- Part of a toy robot's chest and shoulders: a flat spreader from which ribs and other pieces branch.
- Datum: its centre. Pieces meet its edge 31.25 mm out, at -90°, -45°, 0°, 45° and 90°.
- Pieces meet its front or back at the centre, and 12.5 mm from it at -90°, 0° and 90°. Those faces lie 12.5 mm apart.
- All bring the same peg: eight-pointed key 2 mm long on a 6.5 mm circle, 4.0 mm neck, 5.0 mm head, 6.1 mm long.
- One central peg may carry it with three ribs on it. Children pull the ribs off with up to 18 N.
- Used indoors; 80,000 a year.

Five edge joints and four face joints in one plane make a half star. I mould it in ABS as one piece; built from small connectors it would have play at every branch.

Each arm is 12.45 mm wide and ends in a socket. Between the arms the hub is filled out to about 20 mm radius. This leaves almost 3 mm of edge between neighbouring arms there, and a stiff plate behind.

One core hollows the hub to 1.1 mm along its straight edge and a 2.1 mm front. Between this hollow and each socket stands a wall of about 2.6 mm, in which the socket's sprung tongues are rooted. The four face holes are 8.6 mm tubes that stand on the front wall, with arms that catch pegs from both sides. All of it opens front to back, so five sockets need no slides.

Webs of 1.1 mm cross the hub lengthwise and crosswise, and tie the four posts of every tube to the next tube or wall. The centre tube needs them for a peg from behind. An 18 N pull on a rib acts 5.25 mm above the middle of the peg's key. The head, 3.4 mm above the key, then bears on the posts with 18 × 5.25 / 3.4 = 28 N. If the posts stood free on the front wall, the straight rib would bend two of them with 14 N × 5.9 mm = 82 N mm each. On a section modulus of about 1 mm³ this is some 80 MPa, and ABS yields at about 40 MPa. A slanting rib loads one post alone, with twice as much.

With the webs, that one post passes 28 / √2 = 20 N into each of its two webs, which bends each with 20 N × 5.9 mm = 118 N mm. The short web, with its post and the wall of the straight edge, has a section modulus of about 8 mm³: 15 MPa. The long one measures 9.3 mm with the posts at its ends, so it has 1.1 × 9.3² / 6 = 16 mm³: 7 MPa. Together that is 22 MPa, about half of what ABS bears.

The part in CadQuery (millimetres):

```python
"""Fan."""

import math
import cadquery as cq

U = 12.5  # grid pitch
PLAY = 0.05  # between neighbours on the grid
H = (U - PLAY) / 2  # half the section of a rod
DRAFT = 0.6
EDGE = 0.25  # broken edges
SKIN, DECK = 1.1, 2.1  # side walls and front wall of a cored piece
STAR_TIP, STAR_ROOT, STAR_DEEP, LAND_CUT = 3.3, 2.8, 2.1, 0.4  # eight-pointed seat: a peg sits in it at steps of 45 degrees
PEG_LONG, NECK_D, HEAD_AT = 6.1, 4.0, 2.95
RAMP = 50  # degrees from the axis, of the head's back and of the barbs: a straight pull of 6 to 10 N opens a hole, and 11 to 18 N a socket
BORE_D, BARB_D, TUBE_D = 5.1, 4.4, 8.6
ARM_WIDE, ARM_TIP, ARM_THIN, CREST_AT = 1.6, 2.3, 1.15, 2.85  # the sprung arms of a hole thin towards their barbs, so they strain about 1%
SLOT_LONG, SLOT_WIDE = 9.0, 3.1  # the ears of a hole; below them two slits free each arm, and leave four posts that guide the head
RIB_FROM, RIB_THICK = 1.7, 1.1  # in the fan, webs on these lines tie the posts
SOCKET_WIDE, SOCKET_LONG, MOUTH, SLIT = 8.4, 10.6, 1.2, 0.8  # end socket, its mouth wall and the line down it
BRIDGE_FOOT, BRIDGE_TOP = 1.0, 4.5  # behind the mouth a bridge closes the seat over the key
HOOD_AT, HOOD_HALF, HOOD_TOP, RAIL_HALF, RAIL_TOP = 4.1, 1.1, 5.2, 2.15, -2.0  # the head lies between a hood and two rails
TONGUE_IN, TONGUE_TOP, TONGUE_HIGH = 2.9, 0.8, 5.2  # the sprung sides of a socket
FAN_R, FAN_HUB = 2.5 * U, 1.5 * U


def flipped(body):
    return body.rotate((0, 0, 0), (1, 0, 0), 180)


def behind(body):
    return flipped(body).rotate((0, 0, 0), (0, 0, 1), 90)


def polar(radius, angle):
    return radius * math.cos(math.radians(angle)), radius * math.sin(math.radians(angle))


def turned(point, angle):
    c, s = polar(1, angle)
    return point[0] * c - point[1] * s, point[0] * s + point[1] * c


def star_points(play=0.0):
    return [polar((STAR_ROOT - LAND_CUT if k % 2 else STAR_TIP) - play, k * 22.5) for k in range(16)]


def star(start, long):
    """Eight points on a circle, drawn along +x. The round lands between them bear a pivot."""
    plane = cq.Workplane("YZ", origin=(start, 0, 0))
    lands = cq.Workplane("YZ", origin=(start, 0, 0)).circle(STAR_ROOT).extrude(long)
    return plane.polyline(star_points()).close().extrude(long).union(lands)


def drafted(outline, high, angle=DRAFT):
    """An anticlockwise outline on z = 0, drawn up with its walls leaning in."""
    lean = high * math.tan(math.radians(angle))
    count = len(outline)
    normals = []  # of each side, inward
    for k, (x0, y0) in enumerate(outline):
        x1, y1 = outline[(k + 1) % count]
        size = math.hypot(x1 - x0, y1 - y0)
        normals.append(((y0 - y1) / size, (x1 - x0) / size))
    foot = [(x, y, 0) for x, y in outline]
    top = []
    for k, (x, y) in enumerate(outline):
        (ax, ay), (bx, by) = normals[k - 1], normals[k]
        mitre = lean / (1 + ax * bx + ay * by)
        top.append((x + mitre * (ax + bx), y + mitre * (ay + by), high))
    sides = [[foot[k - 1], foot[k], top[k], top[k - 1]] for k in range(count)]
    faces = [cq.Face.makeFromWires(cq.Wire.makePolygon(points, close=True)) for points in [foot, top, *sides]]
    return cq.Workplane(obj=cq.Solid.makeSolid(cq.Shell.makeShell(faces)))


def bar(outline):
    """An outline made one grid unit high, drafted both ways from the parting, with its front edges broken."""
    return drafted(outline, H).mirror("XY", union=True).faces(">Z").edges().chamfer(EDGE)


def pocket(outline, up_to=H - DECK):
    """What a core takes out of a piece from behind."""
    return drafted(outline, H + up_to).translate((0, 0, -H))


def oblong(x0, x1, half):
    return [(x0, -half), (x1, -half), (x1, half), (x0, half)]


def behind_head(radius):
    return HEAD_AT + (radius - NECK_D / 2) / math.tan(math.radians(RAMP))


def barb(foot, tip=ARM_TIP):
    """Depth and radius of a barb that rises from the radius foot: lead-in, crest and ramp."""
    return [(tip, BORE_D / 2), (CREST_AT, BARB_D / 2), *[(behind_head(r) - 0.02, r) for r in (BARB_D / 2, foot)]]


def tube():
    return cq.Workplane(obj=cq.Solid.makeCone(TUBE_D / 2 - 0.03, TUBE_D / 2 + 0.08, U - DECK)).translate((0, 0, -H + 0.1))


def arm_strip():
    """Two arms are what the slits leave of a tube in this wedge: rooted at the back, free and thin at the front."""
    root, tip = DECK - H, U / 2 - ARM_TIP
    return (
        cq.Workplane("XY", origin=(0, 0, root))
        .rect(2 * (TUBE_D / 2 - 0.1), 2 * (ARM_WIDE / 2 + 0.25))
        .workplane(offset=0.5)
        .rect(2 * (TUBE_D / 2 - 0.11), ARM_WIDE)
        .workplane(offset=tip - root - 0.5)
        .rect(2 * (BORE_D / 2 + ARM_THIN), 2 * (ARM_WIDE / 2 - 0.08))
        .loft(ruled=True)
    )


def barbs():
    profile = [(r, U / 2 - deep) for deep, r in [(ARM_TIP, BORE_D / 2 + 0.2), *barb(BORE_D / 2 + 0.2)]]
    return (
        cq.Workplane("XZ")
        .polyline(profile)
        .close()
        .extrude(ARM_WIDE, both=True)
        .mirror("YZ", union=True)
        .intersect(arm_strip())
    )


def slits():
    room = drafted(oblong(-SLOT_LONG / 2, SLOT_LONG / 2, SLOT_WIDE / 2), U, -DRAFT)
    return room.translate((0, 0, DECK - H)).cut(arm_strip())


def barb_way():
    """The way by which the front half of the mould reaches the rear barbs."""
    way = drafted(oblong(-ARM_WIDE / 2 - 0.1, ARM_WIDE / 2 + 0.1, BORE_D / 2 + 0.05), U, -DRAFT)
    return way.translate((0, 0, CREST_AT - U / 2))


def seat():
    """The room for a key at the back of a hole. Its lands have no draft."""
    lands = cq.Workplane("XY").circle(STAR_ROOT).extrude(STAR_DEEP + 0.5)
    return drafted(star_points(-0.02), STAR_DEEP + 0.5).union(lands).translate((0, 0, -H - 0.5))


def hole():
    """The room of a keyed hole along z. Two arms catch a peg from the front, and two across them a peg from behind."""
    lean = H * math.tan(math.radians(DRAFT))
    bore = cq.Workplane(obj=cq.Solid.makeCone(BORE_D / 2 + lean, BORE_D / 2 - lean, 2 * H)).translate((0, 0, -H))
    return (
        bore.union(barb_way())
        .union(seat())
        .union(flipped(seat()))
        .union(slits())
        .union(behind(slits()))
        .cut(barbs())
        .cut(behind(barbs()))
    )


def socket_front():
    """What opens a socket to the front: its keyed mouth, and its window down to bridge, hood, tongues and rails."""
    wide, floor = SOCKET_WIDE / 2, -BORE_D / 2
    room = drafted(oblong(ARM_TIP, SOCKET_LONG, wide), U, -DRAFT).translate((0, 0, floor))
    room = room.cut(drafted(oblong(HOOD_AT, U, HOOD_HALF), HOOD_TOP - floor).translate((0, 0, floor)))
    for s in (1, -1):
        room = room.cut(cq.Workplane("XY", origin=(0, s * (RAIL_HALF + U / 2), TONGUE_TOP - U / 2)).box(3 * U, U, U))
    return (
        room.union(drafted(oblong(MOUTH, ARM_TIP + 1, wide - 0.2), U / 2, -DRAFT).translate((0, 0, BRIDGE_TOP)))
        .union(star(-0.5, MOUTH + 0.5))
        .union(drafted(oblong(-0.5, MOUTH, STAR_TIP), H + 1, -DRAFT))
    )


def socket_rails():
    """Two rails that stand out from the far wall and cradle the head. The hood is moulded through the slit between them."""
    rails = flipped(drafted(oblong(HOOD_AT, SOCKET_LONG + 0.3, RAIL_HALF), H + RAIL_TOP - 0.3)).translate((0, 0, RAIL_TOP))
    rails = rails.cut(cq.Workplane("YZ").circle(BORE_D / 2).extrude(U, both=True))
    hood = drafted(oblong(HOOD_AT + 0.1, SOCKET_LONG + 0.3, HOOD_HALF), HOOD_TOP + BORE_D / 2 + 0.3)
    rails = rails.union(hood.translate((0, 0, -BORE_D / 2 - 0.3)))
    head_room = (
        cq.Workplane("YZ")
        .circle(BORE_D / 2)
        .extrude(SOCKET_LONG)
        .union(cq.Workplane("YZ").center(0, -U / 2).rect(2 * HOOD_HALF, U).extrude(SOCKET_LONG))
        .intersect(pocket(oblong(0, PEG_LONG + 0.2, H)))
    )
    slit = flipped(drafted(oblong(0, SOCKET_LONG, HOOD_HALF), H, -DRAFT)).translate((0, 0, -BORE_D / 2 - SKIN))
    return rails.cut(head_room).cut(slit)


def socket():
    """The room of an end socket. Two tongues stand out from its far wall, and their barbs catch the head."""
    far, outer, tip = SOCKET_LONG + 0.3, SOCKET_WIDE / 2 + 0.02, ARM_TIP + 0.2
    room = pocket(oblong(MOUTH - 0.1, SOCKET_LONG, H - SKIN))
    room = room.cut(cq.Workplane("XY", origin=(ARM_TIP / 2, 0, BRIDGE_FOOT + H / 2)).box(ARM_TIP, U, H))
    room = room.union(star(0, ARM_TIP)).union(socket_front())
    tongue = [*barb(TONGUE_IN, tip), (far, TONGUE_IN), (far, outer), (tip, outer)]
    for s in (1, -1):
        room = room.cut(flipped(drafted([(x, s * y) for x, y in tongue[::s]], TONGUE_HIGH)).translate((0, 0, TONGUE_TOP)))
    room = room.cut(socket_rails())
    return room.union(cq.Workplane("XY", origin=(0, 0, -2 - H / 2)).box(0.5, SLIT, H))


def on_face(feature, angle, out):
    """A feature moved so far out along angle."""
    return feature.translate((out, 0, 0)).rotate((0, 0, 0), (0, 0, 1), angle)


def fan_webs():
    """Two webs each way past every hole of the fan. They tie its posts to the next hole and to the walls of the hub."""
    side, half = RIB_FROM + RIB_THICK / 2, RIB_THICK / 2
    levels = [middle + s * side for middle in (-U, 0, U) for s in (1, -1)]

    def reach(level):
        """Into the wall before a square arm's socket, or before a slanting one's."""
        return min(FAN_HUB, math.sqrt(2) * FAN_HUB - abs(level))

    lengthwise = [[(x, level + y) for x, y in oblong(SKIN / 2 - H, reach(level), half)] for level in levels]
    crosswise = [[(level - y, x) for x, y in oblong(-reach(level), reach(level), half)] for level in levels[2:]]
    return lengthwise + crosswise


def fan(arms):
    """Arms at these angles round a hub that has a hole in the middle and one towards each square arm."""
    tip, inner, hub = FAN_R - PLAY / 2, H - SKIN, FAN_HUB - 0.7
    rim = [turned(p, a) for a in arms for p in ((FAN_HUB, -H), (tip, -H), (tip, H), (FAN_HUB, H))][1:-1]
    room = [turned(p, a) for a in arms for p in ((hub, -inner), (hub, inner))]
    part = bar(rim).cut(pocket(room))
    for web in fan_webs():
        part = part.union(flipped(drafted(web, U - DECK - 1)).translate((0, 0, H - DECK + 0.1)))

    spots = [(0, 0)] + [(a, U) for a in arms if a % 90 == 0]
    for angle, out in spots:
        part = part.union(on_face(tube(), angle, out))
    keyed_hole = hole()
    for angle, out in spots:
        part = part.cut(on_face(keyed_hole, angle, out))
    end_socket = socket().rotate((0, 0, 0), (0, 0, 1), 180)
    for angle in arms:
        part = part.cut(on_face(end_socket, angle, FAN_R))
    return part


result = fan([-90, -45, 0, 45, 90])
```
